Each finger of a powered hand needs a frame that holds its knuckle and screw drive; with four a hand, that's 240 a year. The datum is the axis of the 3 mm knuckle pin, and the finger's fork leaves 8.4 mm there. A 3 mm chassis plate lies on top, 1.5 mm above the axis, with M2.5 × 8 screws 14 and 26 mm behind. The lead screw runs 7.5 mm below the axis. Its 12 mm motor has an M6 × 0.5 nose, 3.5 mm long, and its face is 33.5 mm behind. A 4.95 mm round nut slides there, and its 2 mm cross pin travels 7.5 mm to each side of the knuckle. A 1.5 mm link hangs on a 2 mm pin, 5.6 mm from the knuckle at 35 degrees above forward, and may slide back over the frame. Thrust is 210 N driven and 800 N static.

At the ends of the stroke the finger's slot pushes the nut sideways as hard as the screw pushes it forward, 210 N driven and up to 800 N held. I let the frame itself be the guide: a reamed 5 mm bore in hardened steel. It stays bare: greased, it is hard enough for the bronze nut. The motor's nose screws into the same bore's rear end, which keeps the screw in line with the nut.

The frame is 8 mm thick to turn in the 8.4 mm fork, and only 13 mm high at its rear, where the 6 mm nose thread leaves 1 mm walls. A 2.7 mm slot, open at the front, lets the cross pin pass. The lip under that slot decides the metal: when a straight finger is pushed shut from its back, the nut presses down on the lip's front end, with a lever of 13 mm. Under a straight underside the lip would be 2.65 mm high, and the 800 N would make about 1900 MPa, and even 210 N driven 500, where 7075 yields. So the frame is milled from 17-4PH steel, hardened to H900, and its underside lies 1.5 mm lower from 11 mm behind the knuckle to right below it. On 4.15 mm of height the 800 N make 700 MPa, against a yield of 1170. In front of the knuckle, where the lever is short, the underside rises again and clears the floor of the finger's fork by 1 mm as the finger bends; a low front corner would leave 0.2 mm. The steel costs weight: a frame has 26 g, 17 more than in 7075, which adds 68 g to a hand.

The nose rises to hold the link's pin. A 2 mm slit splits it for the 1.5 mm link, and continues over the top so that the link can slide back. Both pins are pressed in, through holes of 2.99 and 1.99 mm, as steel gives less than aluminium. The chassis screws enter by 5 mm and end 1.5 mm above the nut's bore.

The part in CadQuery (millimetres):

```python
"""Finger frame."""

import math
import cadquery as cq

PIN_PRESS = 0.01  # holes for pins are so much smaller; hardened steel gives little
CRANK, FRAME_T, FRAME_TOP, FRAME_LOW, FRAME_NOSE, FRAME_SLOT, FRAME_SLIT = 7.5, 8, 1.5, -11.5, (6.9, 6), 2.7, 2
NUT_D = 5
LEAD = 0.5
MOTOR_NOSE = (6, 3.5)
FINGER_DRIVE = dict(tip=-9.5, face=-33.5, screws=(-14, -26))
KNUCKLE_PIN = 3
SMALL_PIN = 2
PIN_SEAT = SMALL_PIN - PIN_PRESS
ANCHOR = (5.6, 35)


def polar(radius, angle):
    return radius * math.cos(math.radians(angle)), radius * math.sin(math.radians(angle))


def outline(corners, thickness):
    """A plate through (x, z) corners; a third number rounds that corner."""
    plate = cq.Workplane("XZ").polyline([c[:2] for c in corners]).close().extrude(thickness / 2, both=True)
    for c in corners:
        if len(c) > 2:
            plate = plate.edges(cq.selectors.NearestToPointSelector((c[0], 0, c[1]))).fillet(c[2])
    return plate


def cross_hole(point, diameter):
    """The tool for a hole along y at (x, z)."""
    return cq.Workplane("XZ").center(*point).circle(diameter / 2).extrude(20, both=True)


def frame_slot(drive):
    """The nut's cross pin runs here."""
    start, end = drive["tip"] + 1.6, 12
    return (
        cq.Workplane("XZ")
        .center((start + end) / 2, -CRANK)
        .slot2D(end - start + FRAME_SLOT, FRAME_SLOT)
        .extrude(FRAME_T, both=True)
    )


def drive_frame(drive, nose):
    frame = outline([(drive["face"], FRAME_LOW), *nose, (drive["face"], FRAME_TOP)], FRAME_T)
    for diameter, depth in (
        (NUT_D, 60),
        (MOTOR_NOSE[0], MOTOR_NOSE[1] + 0.8),
        (MOTOR_NOSE[0] - LEAD, MOTOR_NOSE[1] + 2),
    ):
        frame = frame.cut(
            cq.Workplane("YZ", origin=(drive["face"], 0, -CRANK)).circle(diameter / 2).extrude(depth)
        )
    screws = (
        cq.Workplane("XY", origin=(0, 0, FRAME_TOP))
        .pushPoints([(x, 0) for x in drive["screws"]])
        .circle(2.5 / 2)
        .extrude(-(FRAME_TOP + CRANK))
    )
    return frame.cut(frame_slot(drive)).cut(screws).cut(cross_hole((0, 0), KNUCKLE_PIN - PIN_PRESS))


SLIT_END, SLIT_FLOOR = -1, FRAME_TOP + 0.1
LIP_REAR, LIP_LOW = -11, FRAME_LOW - 1.5  # the lip under the slot is deeper, and rises in front of the knuckle to clear the finger's fork

frame = drive_frame(
    FINGER_DRIVE,
    [
        (LIP_REAR, FRAME_LOW, 1),
        (LIP_REAR, LIP_LOW),
        (0, LIP_LOW),
        (4.5, FRAME_LOW, 1),
        (FRAME_NOSE[0], -3, 3),
        (*FRAME_NOSE, 3),
        (-2.5, FRAME_NOSE[1], 4),
        (-7, FRAME_TOP, 4),
    ],
)

result = (
    frame
    .cut(cq.Workplane("XY", origin=(SLIT_END, 0, 0)).box(20, FRAME_SLIT, 30, centered=(False, True, True)))  # for the link
    .cut(cq.Workplane("XY", origin=(0, 0, SLIT_FLOOR)).box(20, FRAME_SLIT, 10, centered=(True, True, False)))
    .cut(cross_hole(polar(*ANCHOR), PIN_SEAT))
)
```
